The fixed body of a worm gear motor, 2,000 a year, carries a horizontal output shaft and, 76.2 mm below it, a worm at right angles, and it holds their oil. Measured from the output axis and the worm's plane, two bearing carriers with 134 mm spigots seat 66 mm to either side, and a cap and a motor bell with 72 mm spigots seat 90 mm out along the worm, each held by six M8 screws, on 152 and 90 mm circles; the machine's bracket lies 85 mm from the worm's plane, with M12 holes 71.5 mm to either side, 93.5 mm above and 146 mm below the output axis. It must admit a 130 mm wheel, take 1/2 NPT breather, level and drain fittings and a 60 x 38 mm nameplate, react 240 N m that reverses at every step and 4,000 N of worm thrust, shed about 370 W in 40 °C halls, and help keep output play within 0.2°.

Play of 0.2° under reversing torque asks for shafts that stay in line, so the body is one iron casting, with no split through the bores. The bores are H7 and positioned within 0.04 mm. The wheel goes in through the 134 mm output bore, with 2 mm to spare all round.

Sand casting forms the oil room, feet and fins together. The pattern parts through the output axis, and the fins lie along its pull so that they draw. The arch between the upper two feet and the one between the lower two would lock it in the sand, so a core forms each. Most fins stand 12 to 15 mm out and narrow toward their tips, adding surface to shed the 370 W.

Behind the output seats the iron is 24 mm thick, so the 19 mm deep screw holes stay closed to the oil.

The four feet take the torque at 240 / (4 x 0.14) = 430 N per bolt. They are 23 mm thick under the bolt heads, and their 14 mm holes are spot faced because the cast surface has draft.

The part in build123d (millimetres):

```python
"""Housing. The origin is where the output axis, z, meets the worm's plane.

In use x points up and the worm, along y, lies below the output axis.
Top, bottom, floor and lower in the names and comments go by z, with the feet's soles down.
"""

import functools
from math import cos, hypot, radians, sin, tan
from build123d import *

AXIS_H = 94
CENTRES = 76.2
DRAFT = 1.5
STOCK = 2.5  # on cast faces that are machined
EDGE = 0.4  # chamfer on cut edges that a hand meets
BODY_TOP, BODY_END, BODY_BACK, BODY_FRONT = 62, 85, -134, 94
FLUTE_X, FLUTE_Y = 70, 51
SEAT_Z, SEAT_D, WORM_FACE, WORM_BOSS_D = 66, 176, 90, 112
OUTPUT_BORE, WORM_BORE, ROOM_Z, WORM_ROOM_D, WORM_ROOM_END, WALL = 134, 72, 42, 80, 68, 11
CORNER_X, CORNER_END = (-115, -103), 60  # the corners beside the worm are cored out to an even wall
FEED_W, FEED_Y = 30, 68  # pads inside the end walls feed the side ports' bosses from the floor
FIN_Z, FIN_ROOT, FIN_TIP = [52 - 20 * k for k in range(6)], 12, 7
FIN_END, FIN_FRONT, FIN_BACK, FIN_X0, FIN_X1 = 98, 109, -146, -13, 28
RIB_X, RIB_Y, RIB_TOP = (-98, -116), 58, SEAT_Z
FOOT_X, FOOT_HEEL, FOOT_Y, FOOT_TOP, FOOT_SOLE, FOOT_R = (93.5, -146), (77.5, -119), 71.5, -60, -85, 15
FOOT_HOLE, FOOT_SPOT_D, FOOT_SPOT_Z = 14, 26, -62  # for M12 screws and their socket
NPT_D = 21.3
NPT_DRILL = 18.25
NPT_DEPTH = 13
PORT_BOSS_D, SIDE_PORT_Z, VENT_X, VENT_Z = 38, -20, 114, 5
DRAIN_X = FIN_BACK - 1
TOP_PORT, TOP_PORT_Z, PASSAGE_D, PORT_DEPTH = (-80, 66), 62, 10, 34
PLATE_X = 113.5
PLATE_Z = -48
PLATE_W = 60
PLATE_H = 38
PLATE_PITCH = 50
RIVET = 2.5
COVER_SCREW = 8
COVER_TAP = 16
COVER_DRILL = 19
CARRIER_BC, CAP_BC = 152, 90


def eased(points):
    """A closed outline in which each corner (r, z, c) has a chamfer of c."""
    out = []
    for before, p, after in zip([points[-1], *points], points, [*points[1:], points[0]]):
        for q in (before, after)[:2 if len(p) > 2 else 1]:
            f = p[2] / hypot(q[0] - p[0], q[1] - p[1]) if len(p) > 2 else 0
            out.append((p[0] + (q[0] - p[0]) * f, p[1] + (q[1] - p[1]) * f))
    return out


def outline(points, plane=Plane.XY):
    """A face through the points in which each corner (u, v, r) has a radius of r."""
    area = sum(p[0] * q[1] - p[1] * q[0] for p, q in zip(points, [*points[1:], points[0]]))
    face = Face(Wire.make_polygon([p[:2] for p in (points if area > 0 else points[::-1])]))
    for p in points:
        if len(p) > 2:
            face = face.fillet_2d(p[2], [face.vertices().sort_by_distance(p[:2])[0]])
    return plane * face


def turned(points):
    """A body of revolution about z, with chamfers."""
    return Solid.revolve(outline(eased(points), Plane.XZ), 360, Axis.Z)


def drafted(face, plane, length, angle=DRAFT):
    """A face in XY, set on the plane and drawn out from it with draft."""
    return plane.location * Solid.extrude_taper(face, (0, 0, length), angle)


def ring_of(circle, count, start=0):
    return [(circle / 2 * cos(radians(start + 360 * k / count)), circle / 2 * sin(radians(start + 360 * k / count))) for k in range(count)]


def drilled(plane, places, d, depth, thread=0, thread_depth=0):
    """Holes under a plane, with the drill's point and a plain thread at its major diameter."""
    mouth = [(thread / 2, 0), (thread / 2, -thread_depth), (d / 2, -thread_depth)] if thread else [(d / 2, 0)]
    hole = turned([(0, 0), *mouth, (d / 2, -depth), (0, -depth - d / 2 * tan(radians(20)))])
    return [plane.location * Pos(p) * hole for p in places]


def rims(part, plane):
    """The outlines of the bored or drilled faces that lie in a plane."""
    return [face.outer_wire() for face in part.faces().filter_by(plane) if face.inner_wires() and plane.contains(face.center(), 0.001)]


BASE = (Align.CENTER, Align.CENTER, Align.MIN)
CARRIER_HOLES, CAP_HOLES = ring_of(CARRIER_BC, 6, 30), ring_of(CAP_BC, 6)
FOOT_HOLES = [(x, s * FOOT_Y) for x in FOOT_X for s in (1, -1)]
PLATE_HOLES = [(s * PLATE_PITCH / 2, 0) for s in (1, -1)]


def facing(origin, way):
    """A plane on a face of the housing that looks along way."""
    return Plane(origin, (0, 1, 0) if way[0] else (1, 0, 0), way)


SEATS = [facing((0, 0, s * SEAT_Z), (0, 0, s)) for s in (1, -1)]
WORM_FACES = [facing((-CENTRES, s * WORM_FACE, 0), (0, s, 0)) for s in (1, -1)]
SIDE_PORTS = [facing((0, s * FIN_END, SIDE_PORT_Z), (0, s, 0)) for s in (1, -1)]
TOP_PORTS = [facing((*TOP_PORT, s * TOP_PORT_Z), (0, 0, s)) for s in (1, -1)]  # for other mounting positions
VENT_PORT, PLATE_PAD = facing((VENT_X, 0, VENT_Z), (1, 0, 0)), facing((PLATE_X, 0, PLATE_Z), (1, 0, 0))
DRAIN_PORT, SOLES = facing((DRAIN_X, 0, 0), (-1, 0, 0)), facing((0, 0, FOOT_SOLE), (0, 0, -1))
FACED = [(SEATS, SEAT_D + 2), (WORM_FACES, WORM_BOSS_D + 1), (SIDE_PORTS + [VENT_PORT], PORT_BOSS_D + 1), (TOP_PORTS, 28)]


def drawn(points, length):
    """An outline on the housing's parting, y = 0, drawn toward -y."""
    return drafted(outline(points), Plane.XZ, length)


def roof(x0, x1, z):
    """Trims the flat ends of bosses to the pattern's draft."""
    return drawn([(x0, -z), (x1, -z), (x1, z), (x0, z)], FIN_END)


BODY_BOTTOM, CAST_SOLE = -BODY_TOP - 2, FOOT_SOLE - STOCK - 2
FOOT_SECTIONS = [[(x + s * (FOOT_R + 2), FOOT_TOP + 2, 4), (x + s * (FOOT_R + 2), CAST_SOLE), (heel, CAST_SOLE), (heel - s * 4, -72, 6), (heel - s * 17, BODY_BOTTOM - 4), (heel - s * 17, FOOT_TOP + 2)]
                 for x, heel, s in zip(FOOT_X, FOOT_HEEL, (1, -1))]
ARCH = [(-58, CAST_SOLE - 1), (58, CAST_SOLE - 1), (30, FOOT_TOP + 3), (-30, FOOT_TOP + 3)]  # between the feet


@functools.cache
def housing_outside():
    """The housing as cast, with its stock."""
    with BuildPart() as feet:
        add([drawn(section, FIN_END) for section in FOOT_SECTIONS])
        with BuildSketch(), Locations((sum(FOOT_X) / 2, 0)):
            RectangleRounded(FOOT_X[0] - FOOT_X[1] + 2 * FOOT_R + 5, 2 * (FOOT_Y + FOOT_R), FOOT_R + 1)
        extrude(amount=CAST_SOLE, mode=Mode.INTERSECT)
        extrude(outline(ARCH, Plane.YZ), 200, both=True, mode=Mode.SUBTRACT)
    fins = [drawn([(x - 6, BODY_TOP - 6), (x - 3.5, RIB_TOP, 2.5), (x + 3.5, RIB_TOP, 2.5), (x + 6, BODY_TOP - 6)], RIB_Y) for x in RIB_X]
    for k, z in enumerate(FIN_Z):
        left, right, root, tip = FIN_X0 if k < 3 else FIN_X1, FLUTE_X - 1, FIN_ROOT / 2, FIN_TIP / 2
        fin = drafted(outline([(left, z - root), (right, z - root), (right, z + root), (left, z + root)]), Plane.XZ.offset(BODY_END - 1), FIN_END - BODY_END + 1, 10)
        fins.append(fin.fillet(2, fin.edges().group_by(Axis.Y)[0]))
        for x0, x1 in [(BODY_FRONT - 4, FIN_FRONT)] * (k < 4) + [(BODY_BACK + 16, FIN_BACK)] * (k < 5):
            fins.append(drawn([(x0, z + root + 1), (x1, z + tip, 2.5), (x1, z - tip, 2.5), (x0, z - root - 1)], FLUTE_Y - 2))
    with BuildPart() as bosses:
        Cylinder(SEAT_D / 2, 2 * AXIS_H)
        with Locations(VENT_PORT.offset(BODY_FRONT - VENT_X - 4), DRAIN_PORT.offset(DRAIN_X - BODY_BACK - 4)):
            Cylinder(PORT_BOSS_D / 2 - 2, 40, align=BASE)
        add(roof(DRAIN_X, VENT_X + STOCK, SEAT_Z + STOCK + 1.8), mode=Mode.INTERSECT)
    with BuildPart() as blanks:  # blank bosses
        with Locations((BODY_FRONT + 11, 0, FIN_Z[0] - 2), (BODY_BACK - 9, 0, FIN_Z[0] - 2)):
            Cylinder(9, 40, rotation=(0, 90, 0))
        add(roof(BODY_BACK - 19, BODY_FRONT + 21, AXIS_H), mode=Mode.INTERSECT)
    with BuildPart() as port_pads:
        with BuildSketch(), Locations((TOP_PORT[0], 0)):
            SlotCenterToCenter(2 * TOP_PORT[1], PORT_BOSS_D - 4, rotation=90)
        extrude(amount=AXIS_H, both=True)
        add(roof(BODY_BACK, 0, TOP_PORT_Z + 3.4), mode=Mode.INTERSECT)
    pad = [(BODY_FRONT - 4, PLATE_H / 2 + 4), (PLATE_X + STOCK, PLATE_H / 2 + 2), (PLATE_X + STOCK, -PLATE_H / 2 - 2), (BODY_FRONT - 4, -PLATE_H / 2 - 2)]
    with BuildPart() as half:
        add(drawn([(BODY_FRONT, BODY_TOP, 6), (BODY_FRONT, BODY_BOTTOM), (-120, BODY_BOTTOM), (-120, -40, 10), (BODY_BACK, -22, 30), (BODY_BACK, BODY_TOP, 20)], BODY_END))
        flute = [(FLUTE_X - 1, -BODY_END - 5), (FLUTE_X + 1, -FLUTE_Y - 4, 16), (BODY_FRONT + 5, 1 - FLUTE_Y), (BODY_FRONT + 5, -BODY_END - 5)]
        extrude(outline(flute), SEAT_Z, both=True, mode=Mode.SUBTRACT)
        add([feet.part, bosses.part, blanks.part, drawn([(x, z + PLATE_Z) for x, z in pad], PLATE_W / 2 + 2), *fins])
    with BuildPart() as casting:
        add(half.part + (half.part + port_pads.part).mirror(Plane.XZ))
        with Locations(*[face.offset(BODY_END - WORM_FACE - 1) for face in WORM_FACES]):
            Cone(WORM_BOSS_D / 2 - 1, WORM_BOSS_D / 2 - 1.5, WORM_FACE + STOCK - BODY_END + 1, align=BASE)
        with Locations(*[port.offset(BODY_END - FIN_END - 1) for port in SIDE_PORTS]):
            Cone(PORT_BOSS_D / 2 + 1, PORT_BOSS_D / 2 - 1, FIN_END + STOCK - BODY_END + 1, align=BASE)
    return casting.part


@functools.cache
def housing_room():
    """The oil room and its four mouths, as cored."""
    y, x = BODY_END - WALL, BODY_FRONT - WALL
    plan = [(12 - CENTRES, 50), (-45, 58, 20), (-15, y, 20), (FLUTE_X - WALL, y, 10), (FLUTE_X - WALL, FLUTE_Y - 7, 12), (x, FLUTE_Y - WALL, 8)]
    with BuildPart() as corners:
        extrude(outline([(0, ROOM_Z), (CORNER_X[0], ROOM_Z, 8), (CORNER_X[0], 0, 30), (CORNER_X[1], -ROOM_Z, 8), (0, -ROOM_Z)], Plane.XZ), CORNER_END, both=True)
        fillet(corners.edges().filter_by(Plane.XZ), 5)
    with BuildPart() as room:
        extrude(outline(plan + [(u, -v, *r) for u, v, *r in plan[::-1]]), ROOM_Z, both=True)
        fillet(room.edges().filter_by(Plane.XY), 4)
        Cylinder(OUTPUT_BORE / 2 - STOCK, 2 * (SEAT_Z + 2 * STOCK))
        with Locations((-CENTRES, 0, 0)):
            Cylinder(WORM_ROOM_D / 2, 2 * WORM_ROOM_END, rotation=(90, 0, 0))
            Cylinder(WORM_BORE / 2 - STOCK, 2 * (WORM_FACE + STOCK), rotation=(90, 0, 0))
        add(corners.part)
        for s in (1, -1):
            pad = [(s * FEED_Y, -ROOM_Z), (s * FEED_Y, 8 - ROOM_Z, 8), (s * y, SIDE_PORT_Z - 4), (s * y, -ROOM_Z)]
            extrude(outline(pad, Plane.YZ), FEED_W / 2, both=True, mode=Mode.SUBTRACT)
    return room.part


with BuildPart() as faced:
    with Locations((0, 0, FOOT_SOLE - 10)):
        Box(400, 400, 20)
    for faces, d in FACED:
        with Locations(*faces):
            Cylinder(d / 2, 20, align=BASE)
    with Locations(PLATE_PAD):
        Box(PLATE_W + 10, PLATE_H + 10, 5, align=BASE)
    with Locations(Plane.XY.offset(FOOT_SPOT_Z)), Locations(*FOOT_HOLES):
        Cylinder(FOOT_SPOT_D / 2, 5, align=BASE)
        with Locations((0, 0, FOOT_TOP - FOOT_SPOT_Z - EDGE)):  # chamfers the spot face's rim
            Cone(FOOT_SPOT_D / 2, FOOT_SPOT_D / 2 + 1.5, 1.5, align=BASE)
    Cylinder(OUTPUT_BORE / 2, 2 * SEAT_Z)
    with Locations((-CENTRES, 0, 0)):
        Cylinder(WORM_BORE / 2, 2 * WORM_FACE, rotation=(90, 0, 0))
holes = drilled(SOLES, FOOT_HOLES, FOOT_HOLE, FOOT_TOP - FOOT_SOLE + 3) + drilled(PLATE_PAD, PLATE_HOLES, RIVET, 8)
for faces, places in ((SEATS, CARRIER_HOLES), (WORM_FACES, CAP_HOLES)):
    for face in faces:
        holes += drilled(face, places, 6.8, COVER_DRILL, COVER_SCREW, COVER_TAP)
for port in SIDE_PORTS + [VENT_PORT, DRAIN_PORT]:
    holes += drilled(port, [(0, 0)], NPT_DRILL, PORT_DEPTH, NPT_D, NPT_DEPTH)
for port in TOP_PORTS:
    holes.append(drilled(port, [(0, 0)], NPT_DRILL, NPT_DEPTH + 4, NPT_D, NPT_DEPTH)[0] + drilled(port, [(0, 0)], PASSAGE_D, PORT_DEPTH))
with BuildPart() as housing:
    add(housing_outside())
    add([housing_room(), faced.part], mode=Mode.SUBTRACT)
    add(holes, mode=Mode.SUBTRACT)
    with Locations(SOLES, Plane.XY.offset(FOOT_SPOT_Z)), Locations(*FOOT_HOLES):
        add(turned([(0, 0), (FOOT_HOLE / 2 + EDGE, 0), (0, -FOOT_HOLE / 2 - EDGE)]), mode=Mode.SUBTRACT)
    edges = [edge for face in (SEATS[0], *WORM_FACES, *SIDE_PORTS, VENT_PORT, PLATE_PAD, SOLES) for rim in rims(housing.part, face) for edge in rim.edges()]
    open_arc = rims(housing.part, SEATS[1])[0].edges().sort_by(SortBy.LENGTH)[-1]  # two feet and the nameplate's pad cover the rest of the lower seat's rim
    chamfer([*edges, open_arc], EDGE)

result = housing.part
```
